- Closes the front and the whole top of a pump cabinet. Electronics fill the space below the roof up to z 268, so no water may drip in. People lean a hand on top.
- Datum: cabinet centre at floor level, x lengthwise.
- End frames leave x ±201 free above z 60, and ±180 below z 39.
- Under the seam at each end of the roof, the end frame's ledge has a gutter 4 wide, centred at x ±201, from y -85 to 105. It drains beside the electronics.
- It rests at y -113 and z 272. M4 threads: front, x/z ±195/172 and ±160/32; top, x/y ±195/-30 and ±195/50.
- Rear cover: outer face y 115, top z 271.
- Pump inlet at x/y 70/10: its flange, 75 across, stays in place while the cover is lowered over it. A grommet for a hole of 80 then closes the gap.
- Round window, 95 across, at x/z -131.5/147, with M4 screws 85 apart, one above the other. Behind its centre turns a valve handle 52 long, to be seen from outside.
- Make 1,000 a year.

Any seam along the roof would lie over the electronics, so front and roof are one sheet, laser-cut and bent from 2 mm DC01. At the rear the roof turns down in a lip 12 deep. It hangs 0.4 outside the rear cover and laps its top by 9, so water runs off outside. The roof's ends keep a seam of 0.4 to the end frames; what seeps through there falls into the gutters or, near the corners, past their ends, and either way runs down inside the cabinet beside the electronics.

The sheet is 2 mm for the leaning hand; 1.5 mm would be only (1.5/2)³ = 0.42 as stiff. The front and the lip also stiffen the roof's long edges.

- **Inlet hole:** 80, which passes the 75 flange with 2.5 all round.
- **Window opening:** 60, so the 52 handle shows whole in every position, with 4 beyond each end. The window overlaps it by 17.5, and a hand gets in only once the window is unscrewed.
- **Lower corners:** clipped to follow the end frames with a seam of 0.4.
- **Edges:** broken by 0.3, for hands and for the paint.

The part in build123d (millimetres):

```python
"""Front cover."""

import math
from build123d import *

X = Vector(1, 0, 0)
Y = Vector(0, 1, 0)
DOWN = (Align.CENTER, Align.CENTER, Align.MAX)
SIDES = (-1, 1)
CLEAR = {3: 3.4, 4: 4.5, 5: 5.5, 6: 6.6, 8: 9}
CLINCH_HOLE = 5.4
LENGTH, HEIGHT = 450, 275
WIDTH = 230
FRAME_T = 2
FRAME_W = 24
GUSSET_W, GUSSET_LOW, GUSSET_HIGH = 45, 39, 60
END_X = LENGTH / 2
INNER_Y = WIDTH / 2 - FRAME_T
COVER_T, COVER_R, COVER_Z, SEAM = 2, 1.5, 23, 0.4  # thick enough for a hand that leans on the top
COVER_X, COVER_DROP = END_X - FRAME_W - SEAM, 1  # the covers' top lies a little under the frames'
COVER_TOP = HEIGHT - COVER_DROP
COVER_HIGH, COVER_LOW = (195, 172), (160, 32)  # screws: from the middle, above the floor
COVER_TOP_SCREW = 40  # from the inlet's middle line
COVER_HOLE, DRIP_LIP = 80, 12  # the roof lifts off over the inlet's flange, and laps over the rear cover
FOLD_X = 183
WINDOW_X = -131.5
WINDOW_Z = 147
OPENING_D = 60
WINDOW_SCREWS = 85
PUMP_Y = 10
INLET_X = 70
EDGE = 0.3


def outline(points, plane=Plane.XY):
    """A polygon; a third number rounds that corner."""
    with BuildSketch(plane) as sketch:
        with BuildLine():
            Polyline([p[:2] for p in points], close=True)
        make_face()
        for p in points:
            if len(p) == 3:
                fillet(sketch.vertices().sort_by_distance((p[0], p[1], 0))[0], p[2])
    return sketch.sketch


def pad(points, plane, amount, mode=Mode.ADD, both=False):
    extrude(outline(points, plane), amount, dir=plane.z_dir, both=both, mode=mode)


def drill(d, depth, plane, places=((0, 0),)):
    """Holes that go into the face on that plane."""
    with Locations(plane), Locations(*places):
        Cylinder(d / 2, depth, align=DOWN, mode=Mode.SUBTRACT)


def grid(across, high, centre=(0, 0)):
    """Four places round a centre; two if high is 0."""
    return [(centre[0] + s * across / 2, centre[1] + t * high / 2) for s in SIDES for t in (SIDES if high else (0,))]


def cover_side(side):
    """Clips a cover's corners to the gussets, and makes its four screw holes."""
    face, clip = Plane((0, side * (INNER_Y + COVER_T), 0), X * -side, Y * side), END_X - GUSSET_W - SEAM
    for e in SIDES:
        pad([(e * clip, COVER_Z), (e * clip, GUSSET_LOW), (e * COVER_X, GUSSET_HIGH), (e * COVER_X, COVER_Z)], face, -COVER_T, Mode.SUBTRACT)
    drill(CLEAR[4], COVER_T, face, [(e * x, z) for x, z in (COVER_HIGH, COVER_LOW) for e in SIDES])


def front_cover_sheet():
    """The front and the whole roof are one sheet, so that no seam lies over the drive."""
    front, back, under, bend = -INNER_Y - COVER_T, INNER_Y + COVER_T + SEAM, COVER_TOP - COVER_T, COVER_R + COVER_T
    face, roof = Plane.XZ.offset(-front), Plane.XY.offset(COVER_TOP)
    with BuildPart() as part:
        pad([(-INNER_Y, COVER_Z), (front, COVER_Z), (front, COVER_TOP, bend), (back + COVER_T, COVER_TOP, bend), (back + COVER_T, COVER_TOP - DRIP_LIP),
             (back, COVER_TOP - DRIP_LIP), (back, under, COVER_R), (-INNER_Y, under, COVER_R)], Plane.YZ, COVER_X, both=True)
        cover_side(-1)
        drill(OPENING_D, COVER_T, face, [(WINDOW_X, WINDOW_Z)])
        drill(CLINCH_HOLE, COVER_T, face, [(WINDOW_X, WINDOW_Z + s * WINDOW_SCREWS / 2) for s in SIDES])
        drill(CLEAR[4], COVER_T, roof, grid(2 * COVER_HIGH[0], 2 * COVER_TOP_SCREW, (0, PUMP_Y)))
        drill(COVER_HOLE, COVER_T, roof, [(INLET_X, PUMP_Y)])
    return part.part


cover = front_cover_sheet()

def across(edge):
    return math.isclose(edge.length, COVER_T)

with BuildPart() as part:
    add(cover)
    cuts = part.faces().filter_by(lambda face: any(map(across, face.edges())) and not math.isclose(abs(face.center().X), FOLD_X))
    chamfer([e for e in cuts.edges() if not across(e) and not (e.is_closed and e.radius < CLINCH_HOLE)], EDGE)

result = part.part
```
